Each rubber track of a 2.8 t work platform runs round a long frame: design it. Datum is the front idler's axis; distances run rearward and up.

- Five bottom rollers at 325, 650, 975, 1,300 and 1,625 mm, 96 mm below the datum. Their shafts are 180 mm long and take an M16 bolt at each end.
- The idler's radius is 156 mm. Outside its hub, which has a radius of 52 mm, it is at most 76 mm wide. It sits in a yoke 176 mm wide, which slides from 20 mm forward to 75 mm back. Its side screws' heads, 24 mm across, move with it.
- A grease nipple at 267 mm is reached from outside.
- The track's inner face runs on the idler's rim.
- Sprocket teeth begin at 1,871 mm.
- Two hull beams join the inner side at 680 and 1,550 mm. Cross plates, welded in between the frame's walls at 685 and 1,530 mm, stiffen it there; they are separate parts.
- Worst load: 7 kN upward at the idler.
- Mud and stones. 50 a year, left and right.

I fold the frame from one 6 mm S355 plate as a channel that is open below. It is 192 mm wide, so the 180 mm roller shafts fit between its walls, and 178 mm high. Mud falls out, and rollers go in from underneath. At 1,900 mm long it ends 21 mm short of the sprocket.

The laser cuts every opening before folding:
- a 90 mm wide gap in the top, open to 225 mm, where the idler stands through even when drawn back;
- a 28 mm slot in each wall for the moving screw heads;
- a 36 mm hole for greasing, with two M6 threads for a cover;
- 17.5 mm holes for the roller bolts.

The lower front corners are cut off by 60 mm. Left square, they would stand 169 mm from the drawn-back idler's axis, beyond the track's inner face.

The weakest section is at the second roller's holes. There 7 kN × 650 mm gives about 65 MPa. Both walls are cut alike, so one part serves left and right.

The model, in build123d:

```python
"""Track frame."""

from build123d import *

SIDES = (-1, 1)
Y = Vector(0, 1, 0)
CLEAR = {3: 3.4, 4: 4.5, 5: 5.5, 6: 6.6, 8: 9, 10: 11, 12: 13.5, 16: 17.5, 20: 21}  # clearance holes, ISO 273
RUN_R = 156
TUNNEL_W, TUNNEL_T, TUNNEL_R, TUNNEL_Y, TUNNEL_Z = 192, 6, 14, (-50, 1850), (-114, 64)
IDLER_GAP_W, IDLER_GAP_END = 90, 225
ROLLER_D = 120
ROLLER_YS = [325 * k for k in range(1, 6)]
ROLLER_SINK = 0.3  # into the rubber, under the machine's weight
ROLLER_Z = -RUN_R - ROLLER_SINK + ROLLER_D / 2
RECOIL, SLACKEN, TAKE_UP = 30, 45, 20  # the idler's travel: against the spring, back to fit the track, and forward for wear
IDLER_SLOT_W = 28
COLLAR_Y = 275
COLLAR_T = 15
NIPPLE_Y = COLLAR_Y - COLLAR_T / 2
NIPPLE_HOLE_D = 36
GREASE_SCREW_PITCH = 76


def rounded(plane, w, h, r, centre=(0, 0)):
    with BuildSketch(plane) as sketch:
        with Locations(centre):
            RectangleRounded(w, h, r)
    return sketch.sketch


def folded(plane, points, t, r):
    """Section of a sheet of thickness t whose middle runs through points, with inside radius r."""
    with BuildSketch(plane) as sketch:
        with BuildLine():
            FilletPolyline(*points, radius=r + t / 2)
        trace(line_width=t)
    return sketch.sketch


side, (low, top), (front, rear) = (TUNNEL_W - TUNNEL_T) / 2, TUNNEL_Z, TUNNEL_Y
with BuildPart() as p:
    section = [(-side, low), (-side, top - TUNNEL_T / 2), (side, top - TUNNEL_T / 2), (side, low)]
    extrude(folded(Plane.XZ.offset(-front), section, TUNNEL_T, TUNNEL_R), amount=rear - front, dir=Y)
    extrude(rounded(Plane.XY.offset(top), IDLER_GAP_W, 2 * (IDLER_GAP_END - front), 20, (0, front)), amount=-TUNNEL_T, mode=Mode.SUBTRACT)
    with BuildSketch(Plane.YZ):
        SlotCenterPoint(((SLACKEN + RECOIL - TAKE_UP) / 2, 0), (-TAKE_UP, 0), IDLER_SLOT_W)  # for the heads of the idler's screws
        with Locations((NIPPLE_Y, 0)):
            Circle(NIPPLE_HOLE_D / 2)
        with Locations(*[(NIPPLE_Y + s * GREASE_SCREW_PITCH / 2, 0) for s in SIDES]):
            Circle(3)
        with Locations(*[(y, ROLLER_Z) for y in ROLLER_YS]):
            Circle(CLEAR[16] / 2)
        Polygon((front, low), (front + 60, low), (front, low + 60), align=None)
    extrude(amount=TUNNEL_W / 2, both=True, mode=Mode.SUBTRACT)

result = p.part
```
